This piece carries a servo motor on its machine and holds the front bearing and shaft seal. Sizes count rearward from the flange face; x is to the right seen from behind, y up.

- Machine: 96 mm square flange, 80 j6 pilot 3 high, four 7 mm holes on a 100 circle at 45°, M6 screws from behind
- Seal 25 x 52 x 7, from 1.8 to 8.8
- Bearing 25 x 47 x 12, from 14.5 to 26.5, with a DIN 472 circlip ahead of it
- Stator shell: joint at 38, bore 85, with a 1 mm O-ring in a mouth of 86.4 by 1.4
- Four M5 screws at (20, 43) and each quarter turn, entering 12 mm; a 3 mm dowel at (-17, 43.5), 5 deep
- Winding heads from 21 back, between diameters 56 and 80.7

The bearing takes 610 N radially, at up to 110 °C. Coolant must stay out. 20,000 a year.

Pilot, seal seat and bearing seat must share one axis, and the winding leaves only a narrow ring for the hub. I die-cast it in A380 and turn pilot and bearing seat in one chucking.

The hub is 53.5 mm outside near its end. That leaves 3.2 mm round the bearing and about 1 mm to the winding's insulation. The seat is 47.03, for a bonded bearing, because hot aluminium would let go of a press fit. A shoulder bored to 42 takes the ring from behind.

The flange is 10 thick. A 3 mm floor and four 3 mm ribs tie the hub to the wall. Each mounting hole gets a 12 mm seat for its washer.

A closed lip of 84.94 enters the shell and carries the O-ring, which is squeezed by about 27%. Screws and dowel lie outside it. Cored pockets thin the ends of the flats and leave 12 mm of metal, through which the M5 threads run.

The model, in CadQuery:

```python
"""Front shield."""

import math
import cadquery as cq

FRAME, FLAT, EDGE_R = 96, 60, 1.5
HALF = FRAME / 2
FRONT_L = 38
DRAFT = 0.75
CORE_DRAFT = 1.3
BOSS_DRAFT = 3
STOCK, LEAD_IN, CAST_R, CORE_R = 0.5, 0.5, 1.5, 0.8
WALL, WEB, PIN_REACH = 2.5, 3, 2.9  # a tapped hole is cored less than 3 diameters deep
RELIEF_SKIN = 1.5
RELIEF_R = 2.3
SHIELD_WALL_D = 87.6
RELIEF_AT = (-24.4, 42.3)
RELIEF_D = 7
FRONT_REGISTER = 85
LIP_L = 2.8
LIP_LEAD_IN = 0.3
LIP_T = 1.2
FRONT_ROOM_R = FRONT_REGISTER / 2 - LIP_T
TIE_AT = (20, 43)
TIE_D = 5
BOSS_L, BOSS_THREAD, BOSS_DRILL = 12, 14, 16  # tap and drill run out of a boss into its pocket
DOWEL_AT = (-17, 43.5)
DOWEL_D = 3
DOWEL_DEEP = 5
FLANGE_T, FLANGE_DIAGONAL, FRONT_CHANNEL_R = 10, 120, 6
PILOT_D, PILOT_L, BOLT_CIRCLE = 80, 3, 100
BOLT_HOLE, BOLT_SEAT_D, BOLT_SEAT_H = 7, 12, 3
RECESS_D, RECESS_Z = 74, 1.5  # inside the pilot, casting and seal stand behind the shaft's shoulder
FRONT_FLOOR = RECESS_Z + WEB
FRONT_HUB_D, FRONT_HUB_END, FRONT_SHOULDER_D, RIB_T, RIB_END = 53.5, 29.5, 42, 3, 15
SEAL_D = 52
SEAL_FLOOR = 8.8
FRONT_BEARING, FRONT_BEARING_Z, FRONT_SEAT_D = (25, 47, 12), 14.5, 47.03  # 6005, bonded into its seat
FRONT_SHOULDER_Z = FRONT_BEARING_Z + FRONT_BEARING[2]
BORE_GROOVE_D = 49.5
BORE_GROOVE_W = 1.85
REGISTER_PLAY = 0.06


def polar(r, angle):
    return r * math.cos(math.radians(angle)), r * math.sin(math.radians(angle))


def round_about(at, count=4):
    """A place, repeated evenly about the axis."""
    return [polar(math.hypot(*at), math.degrees(math.atan2(at[1], at[0])) + k * 360 / count) for k in range(count)]


BOLTS = round_about(polar(BOLT_CIRCLE / 2, 45))
TIES, RELIEFS = round_about(TIE_AT), round_about(RELIEF_AT)


def placed(tool, places):
    """Copies of a tool at several places."""
    return cq.Workplane("XY").pushPoints(places).eachpoint(lambda at: tool.val().moved(at))


def body_outline(channel_r, edge_r=EDGE_R):
    a, b = FLAT / 2, HALF
    corners = [(b, -a), (b, a), (a, a), (a, b), (-a, b), (-a, a), (-b, a), (-b, -a), (-a, -a), (-a, -b), (a, -b), (a, -a)]
    outline = (
        cq.Sketch()
        .polygon(corners + corners[:1])
        # round every outer corner
        .vertices(">X or <X or >Y or <Y")
        .fillet(edge_r)
        .reset()
        .vertices(cq.selectors.BoxSelector((-a - 1, -a - 1, -1), (a + 1, a + 1, 1)))
        .fillet(channel_r)
        .reset()
    )
    return cq.Workplane("XY").placeSketch(outline)


def drafted(outline, wide_z, narrow_z, angle, end_r=0):
    """A prism that narrows upwards from one height to the other, with its narrow end rounded."""
    prism = outline.extrude(narrow_z - wide_z, taper=angle)
    if end_r:
        prism = prism.faces(">Z").edges().fillet(end_r)
    return prism.translate((0, 0, wide_z))


def turned(*profile):
    """A solid of revolution about z, from corners given as (diameter, z)."""
    return cq.Workplane("XZ").polyline([(d / 2, z) for d, z in profile]).close().revolve(360, (0, 0, 0), (0, 1, 0))


def ring(inner, outer, z0, z1):
    return turned((inner, z0), (outer, z0), (outer, z1), (inner, z1))


def drafted_disc(d, wide_z, narrow_z, angle, end_r=0):
    """A disc that narrows from one height to the other, up or down, with its narrow end rounded."""
    narrow_d = d - 2 * abs(narrow_z - wide_z) * math.tan(math.radians(angle))
    disc = turned((0, wide_z), (d, wide_z), (narrow_d, narrow_z), (0, narrow_z))
    if end_r:
        disc = disc.faces(">Z" if narrow_z > wide_z else "<Z").edges().fillet(end_r)
    return disc


def boss(d, root_z, tip_z, root_r=1.2):
    """A round boss that grows from a floor with a fillet."""
    high = tip_z - root_z
    foot, sunk = d / 2 + root_r + 0.3, root_z - math.copysign(0.5, high)
    tip = d / 2 - abs(high) * math.tan(math.radians(BOSS_DRAFT))
    half = (
        cq.Sketch()
        .polygon([(0, sunk), (foot, sunk), (foot, root_z), (d / 2, root_z), (tip, tip_z), (0, tip_z), (0, sunk)])
        .vertices(cq.selectors.NearestToPointSelector((d / 2, root_z, 0)))
        .fillet(root_r)
        .reset()
    )
    return cq.Workplane("XZ").placeSketch(half).revolve(360, (0, 0, 0), (0, 1, 0))


def cored(d, mouth_z, end_z):
    """What a core pin leaves, with the draft that its depth asks for."""
    return drafted_disc(d, mouth_z, end_z, round(9.5 / math.sqrt(abs(end_z - mouth_z)), 1))


def cored_start(d, mouth_z, way):
    return cored(d, mouth_z, mouth_z + way * PIN_REACH * d)


def relief(kept_d, mouth_z, floor_z):
    """A pocket in the right end of the top flat, outside the disc that is kept."""
    # centres of the corner rounds
    r = kept_d / 2 + RELIEF_R
    side, top = FLAT / 2 - RELIEF_SKIN - RELIEF_R, HALF - RELIEF_SKIN - RELIEF_R
    start, end = math.degrees(math.asin(top / r)), math.degrees(math.acos(side / r))
    outline = (
        cq.Workplane("XY")
        .moveTo(*polar(r, start))
        .threePointArc(polar(r, (start + end) / 2), polar(r, end))
        .lineTo(side, top)
        .close()
        .offset2D(RELIEF_R)
    )
    return drafted(outline, mouth_z, floor_z, CORE_DRAFT, CORE_R)


PITCH = {2.5: 0.45, 3: 0.5, 4: 0.7, 5: 0.8, 6: 1}  # ISO 261 coarse
POINT = math.tan(math.radians(20)) / 2  # height of a 140 degree drill point, in diameters
REAM = 0.2


def blind_hole(d, deep, drill_d, drilled, z, way):
    """A tapped or reamed hole with the rest of its drilled hole, from the face at z; way is 1 or -1 along z."""
    corners = [(0, 0), (d + LEAD_IN, 0), (d, LEAD_IN / 2), (d, deep), (drill_d, deep), (drill_d, drilled), (0, drilled + POINT * drill_d)]
    return turned(*[(across, z + way * down) for across, down in corners])


def tapped(d, deep, drilled, z, way):
    return blind_hole(d, deep, d - PITCH[d], drilled, z, way)


def dowel_hole(z, way):
    return blind_hole(DOWEL_D, DOWEL_DEEP, DOWEL_D - REAM, DOWEL_DEEP + 1, z, way)


def lip(register, z, way):
    """The outline of a shield's centring lip, from its tip to the joint face at z."""
    d, tip = register - REGISTER_PLAY, z + way * LIP_L
    return [(d - 2 * LIP_LEAD_IN, tip), (d, tip - way * LIP_LEAD_IN), (d, z)]


def front_shield_casting():
    bore = FRONT_BEARING[1]
    nose = -PILOT_L - STOCK
    flange = cq.Sketch().rect(FRAME, FRAME).circle(FLANGE_DIAGONAL / 2, mode="i").vertices().fillet(2).reset()
    casting = (
        drafted(cq.Workplane("XY").placeSketch(flange), -STOCK, FLANGE_T, DRAFT)
        .union(drafted(body_outline(FRONT_CHANNEL_R), -STOCK, FRONT_L + STOCK, DRAFT))
        .union(boss(FRONT_REGISTER + 2 * STOCK, FRONT_L + STOCK, FRONT_L + LIP_L + STOCK, CORE_R))
        .cut(drafted_disc(2 * FRONT_ROOM_R, FRONT_L + LIP_L + STOCK, FRONT_FLOOR, CORE_DRAFT, CAST_R))
    )
    # pilot, and the hub that holds seal and bearing
    casting = casting.union(boss(PILOT_D + 3 * STOCK, -STOCK, nose)).union(
        turned((0, 0), (SEAL_D + 9, 0), (SEAL_D + 9, FRONT_FLOOR), (SEAL_D + 6.5, FRONT_FLOOR + 1.3), (SEAL_D + 6, SEAL_FLOOR + 2.5),
               (FRONT_HUB_D + 1, RIB_END + 2), (FRONT_HUB_D, FRONT_HUB_END - 2), (FRONT_HUB_D - 4, FRONT_HUB_END), (0, FRONT_HUB_END))
    )
    rib_start, rib_stop = bore / 2, FRONT_ROOM_R + 1
    rib_outline = (
        cq.Sketch()
        .push([((rib_start + rib_stop) / 2, 0)])
        .rect(rib_stop - rib_start, RIB_T)
        .reset()
        .vertices()
        .fillet(1)
        .reset()
    )
    rib = drafted(cq.Workplane("XY").placeSketch(rib_outline), FRONT_FLOOR - 1, RIB_END, BOSS_DRAFT)
    for k in range(4):
        casting = casting.union(rib.rotate((0, 0, 0), (0, 0, 1), 45 + 90 * k))
    casting = (
        casting
        .cut(turned((0, nose), (RECESS_D, nose), (RECESS_D - 1, RECESS_Z - 1), (RECESS_D - 3, RECESS_Z), (0, RECESS_Z)))
        .cut(drafted_disc(SEAL_D - STOCK, RECESS_Z, SEAL_FLOOR - STOCK, CORE_DRAFT, CORE_R))
        .cut(drafted_disc(bore - STOCK, SEAL_FLOOR - STOCK, FRONT_SHOULDER_Z - STOCK, CORE_DRAFT, CORE_R))
        .cut(drafted_disc(FRONT_SHOULDER_D - 2 * STOCK, FRONT_SHOULDER_Z - STOCK, FRONT_HUB_END, BOSS_DRAFT))
        # cored holes for the mounting screws
        .cut(placed(cored(BOLT_HOLE - STOCK, FLANGE_T, -STOCK), BOLTS))
        # cored bosses and pockets
        .cut(placed(cored_start(TIE_D - 1.3, FRONT_L + STOCK, -1), TIES))
        .cut(placed(cored(RELIEF_D, FRONT_L + STOCK, FRONT_L - BOSS_L + WALL), RELIEFS))
    )
    right = relief(SHIELD_WALL_D, -STOCK, FRONT_L - BOSS_L)
    for pocket in (right, right.mirror("YZ")):
        for k in range(4):
            casting = casting.cut(pocket.rotate((0, 0, 0), (0, 0, 1), 90 * k))
    return casting


def front_bore():
    """Seal seat, bearing seat and shoulder, from the front."""
    return [(SEAL_D + LEAD_IN, RECESS_Z), (SEAL_D, RECESS_Z + 1.5 * LEAD_IN), (SEAL_D, SEAL_FLOOR), (FRONT_SEAT_D + 2 * LEAD_IN, SEAL_FLOOR), (FRONT_SEAT_D, SEAL_FLOOR + LEAD_IN),
            (FRONT_SEAT_D, FRONT_SHOULDER_Z), (FRONT_SHOULDER_D, FRONT_SHOULDER_Z), (FRONT_SHOULDER_D, FRONT_HUB_END + 1)]


result = (
    front_shield_casting()
    .intersect(turned((0, -PILOT_L), (PILOT_D - 2 * LEAD_IN, -PILOT_L), (PILOT_D, LEAD_IN - PILOT_L), (PILOT_D, 0), (2 * FRAME, 0),
                      (2 * FRAME, FRONT_L), *reversed(lip(FRONT_REGISTER, FRONT_L, 1)), (0, FRONT_L + LIP_L)))
    .cut(turned((0, -PILOT_L), *front_bore(), (0, FRONT_HUB_END + 1)))
    .cut(ring(0, BORE_GROOVE_D, FRONT_BEARING_Z - BORE_GROOVE_W, FRONT_BEARING_Z))
    .cut(placed(ring(0, BOLT_HOLE, -PILOT_L, FLANGE_T + BOLT_SEAT_H), BOLTS))
    .cut(placed(ring(0, BOLT_SEAT_D, FLANGE_T, FLANGE_T + BOLT_SEAT_H), BOLTS))  # room for an ISO 7092 M6 washer
    .cut(placed(tapped(TIE_D, BOSS_THREAD, BOSS_DRILL, FRONT_L, -1), TIES))
    .cut(placed(dowel_hole(FRONT_L, -1), [DOWEL_AT]))
)
```
